Treats of up to 12 mm slide down a polypropylene trough inside a robot, under electronics that crumbs must not reach. The trough is open on top; this part closes it for good.

Datum: the dispenser's axis at the trough's top edge, x forward, z up. The trough's rim is level at z 0 up to x 53, falls at 40° to z −44.5, then runs level to x 112. Its inside is 26.1 wide at the top and narrows to 24.9 at the lower level; its side walls are 1.8 thick. A round box of radius 50.5 stands above z 0 behind the start. The owner pushes a brush through from either end. The parts touch food. Make 30,000 a year.

The joint must stay closed against brushing and hold no crumbs, so the cover is welded to the trough. That settles the material: polypropylene, which glues poorly but welds well to itself, in a food grade.

The cover is a 1.8 mm plate that follows the rim's three straight runs and is as wide as the trough outside, so it lies on the full thickness of both walls. It starts at x 51 on the centreline, half a millimetre clear of the round box. From there its edge curves back round the box at a radius of 51 about the dispenser's axis, which keeps the slot between them at 0.5 mm all the way across. With a straight edge the slot would widen to 2.2 mm at the trough's inner walls and could let crumbs out when the robot is knocked over or a brush stirs them up.

Two tongues, 1.1 mm thick at the root, reach into the trough along the slope with 0.15 mm of play to each wall. They centre the cover while it is welded, and they stop before both bends. Injection moulding gives plate and tongues in one shot, with no slides. The tongues' outer faces lean 0.75° with the trough's walls. Inner faces parallel to them would make an undercut of 0.03 mm over the tongues' 2 mm depth, so they lean 0.75° the other way, from a root that stays 1.1 mm thick all down the slope, and the tongues thin only toward their tips, to 1.05 mm.

The model, in build123d:

```python
"""Chute cover."""

import math
from build123d import *

INNER_WALL = 2
RIB_DRAFT = 0.75
NOSE_X = 72
FLOOR_Z = 17
BOX_Z = 92
BOX_R = 48.5
CHUTE_W = 24
CHUTE_T = 1.8
COVER_SLOPE = 40
CHUTE_END = 112
COVER_START = 53
COVER_Z = -44.5


def tan(angle):
    return math.tan(math.radians(angle))


def rib(x0, x1, y0, y1, root, tip, draft=RIB_DRAFT):
    """A rib or pad of these sizes at its tip, thicker toward the root."""
    length, width, high, way = abs(x1 - x0), abs(y1 - y0), abs(tip - root), math.copysign(1, tip - root)
    grown = high * tan(draft)
    corner = (min(x0, x1) - grown, (y0 + y1) / 2 + way * (width / 2 + grown), root)
    return Solid.make_wedge(length + 2 * grown, high, width + 2 * grown, grown, grown, length + grown, width + grown, Plane(corner, (1, 0, 0), (0, -way, 0)))


def chute_rim(above=0):
    """The side view of the chute's rim, from its front end back to the top, or of a line so far above it."""
    shift = above * tan(COVER_SLOPE / 2)
    return [(CHUTE_END, COVER_Z + above), (COVER_START - COVER_Z / tan(COVER_SLOPE) + shift, COVER_Z + above), (COVER_START + shift, above)]


def across(outline, half):
    """A side view extruded to both sides."""
    return Solid.extrude(Face(Wire.make_polygon([(x, -half, z) for x, z in outline])), (0, 2 * half, 0))


def chute_sides(wall):
    return rib(0, 2 * NOSE_X, -CHUTE_W / 2 - wall, CHUTE_W / 2 + wall, 5, FLOOR_Z - BOX_Z - 5)


def half_inside(z):
    """Half the width between the chute's walls at a height."""
    return CHUTE_W / 2 + (z - FLOOR_Z + BOX_Z + 5) * tan(RIB_DRAFT)


start = BOX_R + INNER_WALL + 0.5  # radius of the rear edge, round the box
with BuildPart() as cover:
    add(across([(start - 5, 0), *chute_rim()[::-1], *chute_rim(CHUTE_T), (start - 5, CHUTE_T)], CHUTE_W) & chute_sides(CHUTE_T))
    Cylinder(start, 4 * CHUTE_T, mode=Mode.SUBTRACT)  # keeps the slot to the box even all the way across
    x0, x1 = COVER_START + 5, COVER_START + 48
    z0, z1 = ((COVER_START - x) * tan(COVER_SLOPE) for x in (x0, x1))
    for side in (-1, 1):  # tongues that locate it for welding, thinner toward their tips
        section = [(x0, side * (half_inside(z0 + lean * up) - inset), z0 + up) for inset, lean, up in ((0.15, 1, 1), (0.15, 1, -2), (1.25, -1, -2), (1.25, -1, 1))]
        add(Solid.extrude(Face(Wire.make_polygon(section)), (x1 - x0, side * (half_inside(z1) - half_inside(z0)), z1 - z0)))

result = cover.part
```
